- Job: a pair of these holds a stepper motor's mounting plate above a bearing plate, with the shaft coupling between them.
- Datum: the motor's axis on the top of the bearing plate, in mm.
- Below: M5 threads in the bearing plate at x = ±38.1, y = ±17.
- Above: the 6.35 thick motor plate, with 5.5 mm holes at the same places. The motor's face must be 57.15 above the datum.
- Room: nuts under the motor plate reach out to x = 28.2, and the bearing plate ends at x = ±50.8 and y = ±25.4. The coupling is 30 across, and its clamp screws need a hex key.
- Load: 1.6 kg of motor and 3 N m of torque.
- 100 a year.

The motor's face height settles this piece: 57.15 less the 6.35 plate leaves 50.8. The load is small, as 3 N m on two risers 38.1 from the axis is 39 N each. So it is a plain length of 6061 flat bar, sawn and drilled through.

A section 50.8 x 15.9 covers the bearing plate's depth and gives the motor plate a broad footing. The inner face is 30.15 from the axis, 2 mm clear of the motor's nuts and 15 clear of the coupling. The front and back stay open for the hex key.

Two 5.5 mm holes, 34 apart, run the full height. Long screws pass through motor plate and riser into the bearing plate, so the riser needs no threads. About 5 mm of metal remains on each side of a hole.

The part in CadQuery (millimetres):

```python
"""Riser, drawn about the middle of its foot, which stands 38.1 from the motor's axis; x here runs along the brief's y."""

import cadquery as cq

THIN_BAR = 6.35
CLEAR = {3: 3.4, 4: 4.5, 5: 5.5, 6: 6.6, 8: 9, 12: 12.5}
POST_LENGTH = 57.15
Z_PLATE_D = 50.8
RISER_T = 15.9
RISER_BOLTS = 34
RISER_H = POST_LENGTH - THIN_BAR

riser = (
    cq.Workplane("XY")
    .box(Z_PLATE_D, RISER_T, RISER_H, centered=(True, True, False))
    .faces(">Z")
    .workplane()
    .pushPoints([(-RISER_BOLTS / 2, 0), (RISER_BOLTS / 2, 0)])
    .hole(CLEAR[5])
)

result = riser
```
